A delivery robot stands on four swivel castors that are taller than its low base plate. Each needs a raised seat over a hole in that plate. Datum: the castor's swivel axis and the plate's top face.

- Castor: 42 mm square top plate, four M4 holes on a 32 mm square, its top face 31 mm above the datum face.
- Base plate: round hole of 124 mm, open toward the plate's rim; four 6.6 mm holes at ±79 mm along and ±12 mm across.
- The castor turns endlessly. Where it rises through the plate it sweeps a radius of 56 mm.
- Load: 1 kN at the wheel's axle, 49 mm below the castor's top face, 48° from upright, as when a 60 mm wheel meets a 10 mm sill.
- Indoors, mopped floors.
- 800 a year.

The seat has to bridge a hole and stay stiff when the wheel hits a sill. I make it a top hat of 4 mm S235, laser-cut, bent and powder coated. Its legs stand 118 mm apart inside, which clears the 56 mm sweep by 3 mm a side, and its feet reach out to the four M6 holes.

The upright part of the load is 1,000 × cos 48° = 669 N, or 19.7 N m at mid-span. A plain strap 46 mm wide would see 160 MPa from that alone, before the sideways part. So I turn up a flange along each edge of the top, 20 mm high overall. That raises the section modulus from 123 to about 790 mm³ and brings the stress down to 25 MPa; it also resists twisting.

The castor's holes lie close to these bends, so they are drilled after bending and stay round and in place.

CAD program (CadQuery, mm):

```python
"""Castor seat. A bridge; the flanges along its top keep it from twisting when the castor strikes a sill."""

import cadquery as cq

SIDES = (1, -1)
CLEAR = {3: 3.4, 4: 4.5, 5: 5.5, 6: 6.6, 8: 9, 10: 11}  # ISO 273 clearance holes


def four(x, y, about=(0, 0)):
    return [(about[0] + s * x, about[1] + t * y) for t in (-1, 1) for s in SIDES]


PLATE_Z = 44
PLATE_T = 4
PLATE_TOP = PLATE_Z + PLATE_T
CASTOR_H = 79
CASTOR_HOLES = four(16, 16)
SEAT_T = 4
SEAT_W = 46
SEAT_FLANGE = 20
SEAT_SPAN = 118
SEAT_L = 178
SEAT_SCREWS = four(79, 12)


def hat(span, length, high, t, width):
    """A top hat that stands on its feet: span and high inside."""
    x = span / 2
    inner, outer = t, 2 * t  # bend radii
    half = (
        cq.Workplane("XZ")
        .workplane(offset=-width / 2)
        .moveTo(0, high + t)
        .lineTo(x + t - outer, high + t)
        .radiusArc((x + t, high + t - outer), outer)
        .lineTo(x + t, t + inner)
        .radiusArc((x + t + inner, t), -inner)
        .lineTo(length / 2, t)
        .lineTo(length / 2, 0)
        .lineTo(x + outer, 0)
        .radiusArc((x, outer), outer)
        .lineTo(x, high - inner)
        .radiusArc((x - inner, high), -inner)
        .lineTo(0, high)
        .close()
        .extrude(width)
    )
    return half.mirror("YZ", union=True)


def trough(width, high, t, length):
    """A channel that lies on its web: width and high outside."""
    inside = (
        cq.Workplane("XY", origin=(0, 0, t))
        .box(length, width - 2 * t, high, centered=(True, True, False))
        .edges("|X and <Z")
        .fillet(t)
    )
    return (
        cq.Workplane("XY")
        .box(length, width, high, centered=(True, True, False))
        .edges("|X and <Z")
        .fillet(2 * t)
        .cut(inside)
    )


seat = hat(SEAT_SPAN, SEAT_L, CASTOR_H - PLATE_TOP, SEAT_T, SEAT_W)
seat = seat.union(
    trough(SEAT_W + 4 * SEAT_T, SEAT_FLANGE, SEAT_T, SEAT_SPAN - 2 * SEAT_T)
    .translate((0, 0, CASTOR_H - PLATE_TOP))
)
seat = seat.edges("|Z").edges("<X or >X").fillet(8)
for points, d in ((SEAT_SCREWS, 6), (CASTOR_HOLES, 4)):
    seat = seat.cut(
        cq.Workplane("XY").pushPoints(points).circle(CLEAR[d] / 2).extrude(CASTOR_H)
    )

result = seat
```
